Three wires lift and tilt the middle of a soft silicone membrane under a floating robot, and this part spreads their pull over it. The membrane's flat crown is 56 mm across and is bonded to the underside. The wires are 0.6 mm thick and come down at 120 degrees, on a radius of 33.6 mm from the centre. Each ends in an eye 3.2 mm wide inside, which must turn freely and let this part lean by 10 degrees. A wire pulls with about 0.2 N in work and 0.8 N when its drive stalls. At full lift a hub on the frame hangs 1.8 mm above the level of the eyes' centres, with a loose wire end beneath it. The robot is light, so every gram counts. The yearly need is 12.

The eyes need something round to turn on, so the edge is a rolled lip 2.8 mm thick, which leaves 0.4 mm of play across the eye. A hole 1.5 mm across, 2 mm inside the lip's middle, brings each wire back up. The three holes lean by 27 degrees, square to the wall, and are drilled in a jig.

The rest is a saucer with a 0.9 mm floor. Its underside lies 2.6 mm below the lip's middle, which leaves room over the floor for the loose wire under the hub. The flat is 56 mm across to match the crown. The soft membrane pulls at the crown's edge and tends to peel it there. Three stalled drives pull with 2.4 N round 176 mm of edge, about 0.014 N/mm, so the bond is lightly loaded.

ABS printed on the flat underside needs no tool for 12 a year. The wall leaves the flat level and the lip's underside hangs 1.2 mm above the bed, so both are printed on supports. Layers of 0.1 mm keep the lip round enough to turn in the eyes, once the supports are off and its underside is sanded smooth at the three holes, where the eyes bear.

CAD program (FreeCAD, mm):

```python
"""Dish. A saucer with a rolled lip; its origin lies in the lip's middle plane."""

import math
import FreeCAD as App
import Part
from FreeCAD import Vector

ARMS = {"A": 240, "B": 0, "C": 120}  # direction of each arm of the frame, which holds a wire's drive
MODULE = 0.2
GEAR_TEETH = 36
PINION_TEETH = 8
AXIS_Y = MODULE * (GEAR_TEETH + PINION_TEETH) / 4
BEAD_R, BEAD_D = 33.6, 2.8
DISH_FLAT, DISH_DEPTH, DISH_T = 28, 2.6, 0.9  # the flat underside that is bonded to the membrane
DISH_HOLE_D, DISH_HOLE_IN, DISH_HOLE_LEAN = 1.5, 2, 27  # inside the lip, and square to the dish's wall
ORIGIN, Z_AXIS = Vector(0, 0, 0), Vector(0, 0, 1)


def wall_arc(x, z, end_z):
    """Arc that leaves (x, z) level, heads for (BEAD_R, end_z) and stops at the bead."""
    rise = end_z - z
    r = ((BEAD_R - x) ** 2 + rise ** 2) / (2 * rise)
    centre = Vector(x, 0, z + r)
    bead = Vector(BEAD_R, 0, 0)
    to_centre = centre - bead
    d = to_centre.Length
    u = to_centre * (1 / d)
    along = (d ** 2 + (BEAD_D / 2) ** 2 - r ** 2) / (2 * d)
    across = math.sqrt((BEAD_D / 2) ** 2 - along ** 2)
    end = bead + u * along + Vector(-u.z, 0, u.x) * across
    half = math.atan2(end.x - centre.x, centre.z - end.z) / 2
    middle = centre + Vector(r * math.sin(half), 0, -r * math.cos(half))
    return Part.Arc(Vector(x, 0, z), middle, end).toShape(), end


LINK_TURN = math.degrees(math.asin(AXIS_Y / BEAD_R))  # each wire comes down AXIS_Y to one side of its arm's middle line

floor = DISH_T - DISH_DEPTH
under, under_end = wall_arc(DISH_FLAT, -DISH_DEPTH, -0.5)
upper, upper_end = wall_arc(DISH_FLAT - 4, floor, 0.4)
lip = Part.Arc(under_end, Vector(BEAD_R + BEAD_D / 2, 0, 0), upper_end).toShape()
points = [
    Vector(DISH_FLAT - 4, 0, floor),
    Vector(0, 0, floor),
    Vector(0, 0, -DISH_DEPTH),
    Vector(DISH_FLAT, 0, -DISH_DEPTH),
]
lines = Part.makePolygon(points).Edges
profile = Part.Face(Part.Wire(lines + [under, lip, upper]))
dish = profile.revolve(ORIGIN, Z_AXIS, 360)

hole = Part.makeCylinder(DISH_HOLE_D / 2, 2 * BEAD_D, Vector(-DISH_HOLE_IN, 0, -BEAD_D))
hole.rotate(ORIGIN, Vector(0, 1, 0), -DISH_HOLE_LEAN)
hole.translate(Vector(BEAD_R, 0, 0))
for angle in ARMS.values():
    dish = dish.cut(hole.rotated(ORIGIN, Z_AXIS, angle + LINK_TURN))

result = dish
Part.show(result)
```
